Datum: the part's middle; x across, y rearward.

- Lower half of a rubber seat joint in an office chair: it carries the rubber and bolts to the tilting seat carrier.
- Rubber, bonded on top: 115 mm across, spreading to 123 at its foot.
- Carrier, below: a flat steel web about 63 mm wide between its bends, with M6 screws at (±18, ±72) and 10 mm nuts on top.
- Four ties hang from the seat at (±56, ±56). Each is a 12 mm sleeve with a 22 mm buffer below. They must end the seat's twist between 1° and 2°.
- A light plastic cover hangs from M4 screws at (±72, 3) and (±72, 75), entered from below.
- Worst load: a perching sitter pulls up with about 900 N at each of two neighbouring ties.
- 30,000 a year.

Everything here lies in one plane, so a flat blank is enough: 160 x 164 mm, which leaves 7 mm or more from the outer screws' centres to the edge.

Thickness comes from the ties. Each pulls up 38 mm outside the carrier's screws: 900 x 38 = 34 Nm. A strip only 50 mm wide and 4 mm thick has 133 mm³, so 257 MPa. S355 carries that, and 4 mm is also enough for an M4 thread.

The tie holes are 16 mm. The 12 mm sleeves then have 2 mm to move at 79 mm from the middle, which ends the twist at 1.4°. The 22 mm buffers still bear all round the hole.

A compound die cuts the outline and clearance holes in one stroke; the M4 holes are drilled and tapped. The plate is powder coated except for the rubber's face, which is blasted and primed for the bond.

CAD program (CadQuery, mm):

```python
"""Lower plate. The origin is on its underside, 25 mm rearward of its middle."""

import cadquery as cq

JOINT_Y = -25
JOINT_W = 160
PLATE_T = 4
LOWER_PLATE_L = 164
CARRIER_SCREWS = [(x, JOINT_Y + y) for x in (-18, 18) for y in (-72, 72)]
TRAY_SCREWS = [(x, y) for x in (-72, 72) for y in (-22, 50)]
TIE_REACH = 56
TIE_HOLE = 16
TIES = [(x, JOINT_Y + y) for x in (-TIE_REACH, TIE_REACH) for y in (-TIE_REACH, TIE_REACH)]


def joint_plate(length):
    return (
        cq.Workplane("XY", origin=(0, JOINT_Y, 0))
        .rect(JOINT_W, length)
        .extrude(PLATE_T)
        .edges("|Z")
        .fillet(6)
    )


holes = (
    cq.Workplane("XY")
    .pushPoints(CARRIER_SCREWS)
    .circle(3.3)
    .extrude(PLATE_T)
    .pushPoints(TRAY_SCREWS)
    .circle(2)  # M4
    .extrude(PLATE_T)
    .pushPoints(TIES)
    .circle(TIE_HOLE / 2)
    .extrude(PLATE_T)
)

result = joint_plate(LOWER_PLATE_L).cut(holes)
```
